- Four combs hold a stack of square solar wafers by two opposite edges; each wafer rests on one tooth of every comb.
- Wafers: 156 or 125 mm, 0.2 thick, 11 g. Touch only the edges and the outer 10 mm of the underside. At least 12 in the stack.
- Datum: middle of the comb's mounting face, z up.
- Mount: a flat aluminium leg 30 wide, with 3.4 holes at z ±17 and ±51, 6 thick there and open from behind.
- Opposite mounting faces are 176.7 apart for the large wafer and 145.7 for the small one. Leave 0.5 to 1 of play each side.
- All four must support a wafer level within 0.3.
- In a fault, the lift can press a comb's lower end on an obstacle with 360 N. It may then be lost, but must be quick to replace.
- Wiped with isopropanol. 800 a year.

At 800 a year one mould pays, and it makes all four alike. Acetal is smooth, tough and unharmed by isopropanol.

Sixteen teeth at 7.2 give 15 slots. A round ridge 9.5 high guides the wafer: 176.7 - 19 = 157.7, or 0.85 of play a side. The teeth reach 7.5 beyond it. They thin from 1.8 at the root to 1.2 at the tip, so a wafer lies on its edges only and the teeth release from the cavity.

The back is hollow, with 1.8 walls and a 1.3 middle rib, to avoid sink marks. One degree of draft lets it leave the mould.

Two flat pegs, 3.25 high in the 3.4 holes, set the height within 0.15. Two tapping screws from behind enter 2.3 pilots in the two bosses, so changing a comb takes two screws. On the pegs alone, 360 N would mean about 59 MPa in shear, near what acetal bears. The comb is the piece that may be lost.

The model, in build123d:

```python
"""Comb. Its back lies on x = 0. The teeth taper, so that a wafer lies on its edges only."""

import math
from build123d import *

EDGE, LEAD_IN = 0.5, 0.3  # how far the hollow is cut past the comb's ends, and the chamfer on the pegs' tips
COMB_W = 30
COMB_H = 17
COMB_TEETH, COMB_PITCH, TOOTH_ROOT, TOOTH_TIP = 16, 7.2, 1.8, 1.2
COMB_L = COMB_TEETH * COMB_PITCH
END_TOOTH = (COMB_L - COMB_PITCH) / 2
COMB_EDGE, COMB_CROWN, COMB_WALL, COMB_RIB, COMB_DRAFT = 2.5, 5, 1.8, 1.3, 1
COMB_ARCH = ((COMB_W / 2) ** 2 + (COMB_CROWN - COMB_EDGE) ** 2) / (2 * (COMB_CROWN - COMB_EDGE))
COMB_R = 0.5  # inside corners
RIDGE_H, RIDGE_R = 9.5, 10  # the round ridge between the teeth leads a wafer in and centres it
COMB_BOSS_D, COMB_PILOT, COMB_PILOT_DEEP = 5.8, 2.3, 8
PEG_W, PEG_T, PEG_L = 3.25, 1, 2.5  # two flat pegs on the rib set each comb's height on its leg
COMB_HOLE_PITCH = 34
COMB_PEGS, COMB_HOLES = ([side * k * COMB_HOLE_PITCH for side in (-1, 1)] for k in (0.5, 1.5))


def span(u0, u1, v0, v1, radius=0, mode=Mode.ADD):
    """A rectangle between two corners, in the sketch that is open."""
    with Locations(((u0 + u1) / 2, (v0 + v1) / 2)):
        if radius:
            RectangleRounded(abs(u1 - u0), abs(v1 - v0), radius, mode=mode)
        else:
            Rectangle(abs(u1 - u0), abs(v1 - v0), mode=mode)


def comb_envelope():
    """The block, drafted on its sides and ends, that a comb lies in."""
    with BuildPart() as envelope:
        with BuildSketch(Plane.YZ):
            Rectangle(COMB_W, COMB_L)
        extrude(amount=COMB_H, taper=COMB_DRAFT)
    return envelope.part


def comb_section(wall=0):
    """Across a comb's arched back; with a wall, across the room under it."""
    half = COMB_W / 2 - wall
    with BuildSketch() as section:
        with Locations((COMB_CROWN - COMB_ARCH, 0)):
            Circle(COMB_ARCH - wall)
        span(0, COMB_H, -half, half, mode=Mode.INTERSECT)
        if wall:
            fillet(section.vertices().group_by(Axis.X)[1], COMB_R)
    return section.sketch


def comb_hollow():
    """The two rooms under a comb's back, on either side of its rib."""
    with BuildPart() as hollow:
        with BuildSketch(Plane.YZ):  # inside the ridge
            Rectangle(COMB_W, 2 * (END_TOOTH - COMB_WALL) + TOOTH_ROOT)
        extrude(amount=RIDGE_H, taper=COMB_DRAFT)
        with Locations((RIDGE_H - RIDGE_R, 0)):
            Cylinder(RIDGE_R - COMB_WALL, COMB_L, mode=Mode.INTERSECT)
        extrude(comb_section(COMB_WALL), amount=COMB_L / 2 + EDGE, both=True)
        with BuildSketch(Plane.ZY.offset(-RIDGE_H)) as rib:
            Rectangle(COMB_L + COMB_PITCH, COMB_RIB)
            with Locations(*[(z, 0) for z in COMB_HOLES]):  # screw bosses
                Circle(COMB_BOSS_D / 2)
            fillet([v for v in rib.vertices() if math.isclose(abs(v.Y), COMB_RIB / 2) and abs(v.X) < COMB_L / 2], COMB_RIB)
        extrude(amount=RIDGE_H, taper=COMB_DRAFT, mode=Mode.SUBTRACT)
        fillet(hollow.edges(Select.LAST).filter_by_position(Axis.X, COMB_WALL, RIDGE_H), COMB_R)
    return hollow.part


def comb_pilots():
    """The holes that a comb's screws cut their threads in."""
    with BuildPart() as pilots:
        with BuildSketch(Plane.YZ):
            with Locations(*[(0, z) for z in COMB_HOLES]):
                Circle(COMB_PILOT / 2)
        extrude(amount=COMB_PILOT_DEEP)
        fillet(pilots.edges().group_by(Axis.X)[-1], COMB_R)
    return pilots.part


with BuildPart() as comb:
    extrude(comb_section(), amount=COMB_L / 2, both=True)
    with BuildSketch() as ridge:
        with Locations((RIDGE_H - RIDGE_R, 0)):
            Circle(RIDGE_R)
        split(bisect_by=Plane.YZ)
        add(comb_section())
        fillet([v for v in ridge.vertices() if COMB_EDGE + COMB_R < v.X < COMB_CROWN], COMB_WALL)
    extrude(amount=END_TOOTH, both=True)
    with BuildSketch(Plane.XZ):
        with GridLocations(0, COMB_PITCH, 1, COMB_TEETH):
            Polygon((COMB_WALL, -TOOTH_ROOT / 2), (COMB_H, -TOOTH_TIP / 2), (COMB_H, TOOTH_TIP / 2), (COMB_WALL, TOOTH_ROOT / 2), align=None)
    extrude(amount=COMB_W / 2, both=True)
    fillet(comb.edges().filter_by(GeomType.ELLIPSE), COMB_R)
    add(comb_envelope(), mode=Mode.INTERSECT)
    add(comb_hollow(), mode=Mode.SUBTRACT)
    add(comb_pilots(), mode=Mode.SUBTRACT)
    with BuildSketch(Plane.ZY):  # pegs
        with Locations(*[(z, 0) for z in COMB_PEGS]):
            SlotOverall(PEG_W, PEG_T)
    extrude(amount=PEG_L)
    chamfer(comb.edges().group_by(Axis.X)[0], LEAD_IN)

result = comb.part
```
